Each belt in the tester is tightened by sliding a bearing housing or motor mount along a 16 mm aluminium plate. Please design the small abutment that the setting screw works against.

Take x = 0 at the pushed edge in its middle position, with x away from it, and z = 0 on the plate.
- The edge moves 2.5 mm either way.
- The setting screw is an M4 x 20 cap screw with a 2 mm lock nut. Its line lies 7.5 mm above the plate.
- The plate can be drilled and tapped wherever you need.
- The highest push is from a belt at 60 N a run: 120 N. Once set, the mount is screwed tight and the push only has to hold during adjustment.

One design serves all places, 300 a year.

The push is 120 N at 7.5 mm height, so the block tries to tip over its far edge. The two M4 fixing screws stand 6 mm from that edge and share 120 x 7.5 / 6 = 150 N, which is little for them.

A plain 12 x 30 x 12 block of 6061 does the job. It is milled and tumbled, and the setting screw's thread is cut straight into it over the full 12 mm, so no insert is needed.

It starts 3 mm from the pushed edge, so the edge can come back its 2.5 mm without touching. On the other side the lock nut ends at x 17 and the screw's head sits at x 20, which leaves 3 mm to advance.

The fixing screws stand 9 mm to either side of the setting screw, with their heads counterbored flush. This keeps them clear of the setting screw's thread.

CAD program (build123d, mm):

```python
"""Tension block."""

from functools import cache
from build123d import *

PITCH = {3: 0.5, 4: 0.7, 5: 0.8, 8: 1.25, 10: 1.5}
CLEAR = {3: 3.4, 4: 4.5, 5: 5.5, 8: 9, 10: 11}  # ISO 273 medium
CBORE = {3: (6.5, 3.4), 4: (8, 4.4), 5: (9.5, 5.4), 8: (14, 8.6)}  # for ISO 4762 heads
TENSIONER = (12, 30, 12)
TENSIONER_SCREWS = (-9, 9)
JACK_GAP = 3
JACK_Z = 7.5
WAY = {"X": Vector(1, 0, 0), "Y": Vector(0, 1, 0), "Z": Vector(0, 0, 1)}
DOWN = (Align.CENTER, Align.CENTER, Align.MAX)
CENTRE = [(0, 0)]
CUT = Mode.SUBTRACT


def across(size, middle=0):
    return middle - size / 2, middle + size / 2


def plane(axis, level):
    return {"X": Plane.YZ.offset(level), "Y": Plane.XZ.offset(-level), "Z": Plane.XY.offset(level)}[axis]


def on(side, level, points=CENTRE):
    """Places on the face that looks toward side ("+Z", "-Y", ...), with z out of it; points give the other two coordinates."""
    out = WAY[side[1]] * (1 if side[0] == "+" else -1)
    return [Plane(plane(side[1], level).from_local_coords(p), x_dir=WAY["Y" if side[1] == "X" else "X"], z_dir=out).location for p in points]


def block(x, y, z, mode=Mode.ADD):
    with Locations((sum(x) / 2, sum(y) / 2, sum(z) / 2)):
        Box(abs(x[1] - x[0]), abs(y[1] - y[0]), abs(z[1] - z[0]), mode=mode)


def drill(places, d, depth):
    with Locations(*places):
        Cylinder(d / 2, depth, align=DOWN, mode=CUT)


def tap(places, m, depth, blind=True):
    drill(places, m, depth)
    if blind:
        drill(places, round(m - PITCH[m] + 0.01, 1), depth + 3 * PITCH[m])


def counterbore(places, m, through, sink=None):
    drill(places, CLEAR[m], through)
    drill(places, CBORE[m][0], sink or CBORE[m][1])


TENSIONER_HOLES = [(JACK_GAP + TENSIONER[0] / 2, y) for y in TENSIONER_SCREWS]


@cache
def make_tension_block():
    """Its jack screw pushes a housing or a motor mount along its slots; the origin is under the screw's tip"""
    with BuildPart() as tensioner:
        length, width, height = TENSIONER
        block((JACK_GAP, JACK_GAP + length), across(width), (0, height))
        counterbore(on("+Z", height, TENSIONER_HOLES), 4, height)
        tap(on("+X", JACK_GAP + length, [(0, JACK_Z)]), 4, length, blind=False)
    return tensioner.part


result = make_tension_block()
```
